A satellite antenna sits on top of a thin mast on a spraying drone. Needed: the piece between the two, 20 a year.

- Mast: a plain 5 mm aluminium rod, upright. Its end is square and has no thread.
- Antenna: a disc 56 mm across, 32 g, with a flat underside and no screw holes, centred on the mast.
- The antenna's 2.5 mm lead leaves the underside 14.8 mm from the axis and must not be pinched.
- The antenna contains a compass, so nothing magnetic may be near it.
- A hard landing loads everything with 5.2 times its weight.
- Sun, rain and chemical spray.

With neither thread nor screw holes to use, I join both sides by adhesive: the rod glued in a socket, the antenna on double-sided tape. The compass rules out ordinary steel, so the piece is turned from 6061 bar and anodised black.

The lead limits the disc. At 24 mm across, its edge stays about 1.5 mm clear of the lead and still gives 452 mm² for the tape. The landing load is only 0.032 × 9.81 × 5.2 = 1.6 N.

The socket is 5.1 mm by 10 mm deep, twice the rod's diameter, so the glue also holds the antenna square. It stops 3 mm short of the flat face, which stays whole for the tape. A cone leads from the 2 mm rim into a 10 mm boss, and the piece is 13 mm high in all.

The part in CadQuery (millimetres):

```python
"""Antenna seat. Drawn with its flat face on z = 0 and its socket upward."""

import cadquery as cq

MAST_D = 5
FOOT_BOSS = 10
FOOT_SOCKET = 10
MAST_BORE = MAST_D + 0.1
SEAT_D, SEAT_H = 24, 13


def turned(*corners):
    """A round piece about Z, from its half section as (radius, z)."""
    return cq.Workplane("XZ").polyline(corners).close().revolve(360, (0, 0, 0), (0, 1, 0))


boss, bore = FOOT_BOSS / 2, MAST_BORE / 2

result = turned(
    (0, 0),
    (SEAT_D / 2, 0),
    (SEAT_D / 2, 2),
    (boss, 5),
    (boss, SEAT_H - 1),
    (boss - 1, SEAT_H),
    (bore, SEAT_H),
    (bore, SEAT_H - FOOT_SOCKET),
    (0, SEAT_H - FOOT_SOCKET),
)
```
